- Covers the turning lever of a lifting suit's left hip, and moves with it.
- Datum: hip axis at the lever's outer face; x along the lever, z outward.
- Fixings on offer: an M4 thread on the axis; a 4 mm dowel at (-20, 0), standing 3 mm proud.
- To cover: screw heads 2.75 mm high on a 40 mm circle; fixed stops out to 50 mm radius, up to z = -1, and their screw heads out to 40 mm, up to z = 0.7; a fixed 3 mm sensor lead, which leaves the fixed cover in an 11 mm grommet at 64 mm radius; a fork that ends at x = 148.6, from y = -18 to 9.5 and z = -15.5 to 8.5, its long edges bevelled 6 mm and its end corner at y = 9.5 rounded to 10 mm.
- A 12 mm pin head ends at x = 150.6, y = -10, z = -3.5. The pin must stay in if its lock loosens.
- A 20 mm leg tube hangs toward -y from (131, -10, -3.5), leaning 5° outward. From there it swings 30° outward and 10° inward about x. Its eye on the pin is 17 mm wide, and reaches up to 15 mm outward of the pin's axis and 8 mm toward +y.
- A fixed cover lies at z = -23.
- Knocks on racking, rain; little weight, as the leg swings it.
- 150 a year.

A round crown has to flow into a long nose, with bosses inside. Sintered PA12 makes that without a mould, and a 2 mm skin, which thins to 1.6 mm on the crown's shoulder, keeps it light. It is painted.

The crown has a radius of 87 mm and reaches well past the stops. Its rim runs 1 mm clear of the fixed cover. The nose ends at x = 163.5 and lies close over the fork.

One M4 screw on the axis holds the dome, in a 13 mm well with a 2.5 mm floor. A blind 4.3 mm hole fits over the dowel and keeps the dome in line with the lever.

The leg tube needs a way out. A mouth 22 mm wide leaves 1 mm on each side, and it opens through the outer skin too, because the tube swings outward. Beyond the pin's head a 2 mm rib stands 1 mm off, so a loose pin can't leave.

The part in build123d (millimetres):

```python
"""Dome left. Here z = 0 lies 43 mm inward of the lever's outer face, the brief's datum; x and y are the same."""

import math
from bisect import bisect
from functools import cache
from math import cos, pi, radians, sin
from build123d import *

PIVOT_R, PIVOT_Y = 131, -10  # hip axis to the side-swing pivot: along the lever, and below it
HUB_TOP = 36
HUB_PCD = 40
LEVER_T = 7
FORK_GAP = 19.2
LUG_T = 8
PIN_D = 8
PIN_HEAD = (12, 2)
DOWEL_D = 4
DOME_R, DOME_Z, DOME_H, DOME_FULL, DOME_WALL, DOME_WELL = 87, 21, 30, 0.65, 2, (13, 45.5)
NOSE_TIP, NOSE_ROUND = 163.5, 22
NOSE = [(0, 0, 40, 20, 2), (40, 0, 42, 26, 2.3), (75, -2, 37, 28, 2.4), (105, -4, 24, 34, 3), (135, -5, 21, 34.5, 3.2), (NOSE_TIP, -5, 20, 34.5, 3.2)]  # x, middle, half width, height, fullness
ARM_D = 20
EYE_CREST = 7.5
LEVER_Z = HUB_TOP + LEVER_T / 2


def flowing(rows, x):
    """The row at x, on a smooth curve through the rows that never overshoots them."""
    k = min(max(bisect([r[0] for r in rows], x) - 1, 0), len(rows) - 2)
    step = rows[k + 1][0] - rows[k][0]
    t, out = (x - rows[k][0]) / step, []
    for i in range(1, len(rows[0])):
        rates = [(b[i] - a[i]) / (b[0] - a[0]) for a, b in zip(rows, rows[1:])]
        slopes = [rates[0], *(2 * p * q / (p + q) if p * q > 0 else 0 for p, q in zip(rates, rates[1:])), rates[-1]]
        out.append((1 + 2 * t) * (1 - t) ** 2 * rows[k][i] + t * t * (3 - 2 * t) * rows[k + 1][i] + step * t * (1 - t) * ((1 - t) * slopes[k] - t * slopes[k + 1]))
    return out


CLEAR = {2.5: 2.9, 3: 3.4, 4: 4.5, 5: 5.5, 6: 6.6}


def post(x, y, d, z0, z1):
    return Solid.make_cylinder(d / 2, abs(z1 - z0), Plane((x, y, min(z0, z1))))


LEVER_TOP = HUB_TOP + LEVER_T
DOWEL_AT = (-HUB_PCD / 2, 0)
FAR_LUG = PIVOT_R + FORK_GAP / 2 + LUG_T


def dome_section(x, wall):
    """Across the dome at x: its crown and the nose's ridge, blended."""
    r, tip = DOME_R - wall, NOSE_TIP - wall
    middle, half, high, full = flowing(NOSE, max(x, 0))
    closing = math.sqrt(1 - (max(x - (NOSE_TIP - NOSE_ROUND), 0) / (tip - NOSE_TIP + NOSE_ROUND)) ** 2)
    ridge = min(max(1 + x / 60, 0), 1)
    half, high = (half - wall) * closing, (high - wall) * (0.55 + 0.45 * closing)
    chord = math.sqrt(max(r * r - x * x, 0))
    crown = (DOME_H - wall) * (chord / r) ** (2 * DOME_FULL)
    wide, tall, points = max(chord, half * ridge), max(crown, high * ridge), []
    for k in range(25):
        a = pi * (k / 24 - 0.075 * sin(2 * pi * k / 24) * chord / r)
        dy, dz = wide * cos(a), tall * abs(sin(a))
        low, top = 0, 1 if chord else 0
        for _ in range(30 * bool(chord)):  # where this ray leaves the crown
            t = (low + top) / 2
            low, top = (t, top) if ((middle + t * dy) / chord) ** 2 + (t * dz / crown) ** (1 / DOME_FULL) < 1 else (low, t)
        nose = ridge * (abs(dy / half) ** full + (dz / high) ** full) ** (-1 / full)
        t = (low ** 14 + nose ** 14) ** (1 / 14)
        points.append(Vector(x, middle + t * dy, DOME_Z + t * dz * (0 < k < 24)))
    crest = Edge.make_spline(points, parameters=list(range(25)))
    below = [points[-1], points[-1] - Vector(0, 0, 1), points[0] - Vector(0, 0, 1), points[0]] if wall else [points[-1], points[0]]
    return Wire([crest, *(Edge.make_line(p, q) for p, q in zip(below, below[1:]))])


def dome_body(wall):
    r, tip = DOME_R - wall, NOSE_TIP - wall
    stations = [-r * cos(radians(a)) for a in range(4, 175, 10)] + [r + (NOSE_TIP - NOSE_ROUND - r) * k / 10 for k in (0.5, 1.2, 2.2, 3.5, 5, 6.5, 8, 9.2)]
    stations += [NOSE_TIP - NOSE_ROUND + (tip - NOSE_TIP + NOSE_ROUND) * sin(radians(a)) for a in (0, 18, 36, 52, 66, 78)]
    return Solid.make_loft([dome_section(x, wall) for x in stations])


@cache
def make_dome_left():
    well_d, well_z = DOME_WELL
    with BuildPart() as room:
        add(dome_body(DOME_WALL))
        add([post(0, 0, well_d + 4, LEVER_TOP, 60), post(*DOWEL_AT, DOWEL_D + 4, LEVER_TOP, 60)], mode=Mode.SUBTRACT)
        with Locations((FAR_LUG + PIN_HEAD[1] + 1, PIVOT_Y, LEVER_Z - PIN_D / 2)):  # a rib keeps the swing pin in, should its set screw loosen
            Box(NOSE_ROUND, DOME_WALL, DOME_H, align=(Align.MIN, Align.CENTER, Align.MIN), mode=Mode.SUBTRACT)
    with BuildPart() as part:
        add(dome_body(0))
        add(room.part, mode=Mode.SUBTRACT)
        add([post(0, 0, well_d, well_z, 60), post(0, 0, CLEAR[4], 40, 60), post(*DOWEL_AT, DOWEL_D + 0.3, 40, LEVER_TOP + 3.5)], mode=Mode.SUBTRACT)
        with BuildSketch():  # the thigh arm swings in this mouth
            with Locations((PIVOT_R, PIVOT_Y + EYE_CREST - 25)):
                SlotOverall(50, ARM_D + 2, rotation=90)
        extrude(amount=60, mode=Mode.SUBTRACT)
    return part.part


result = make_dome_left()
```
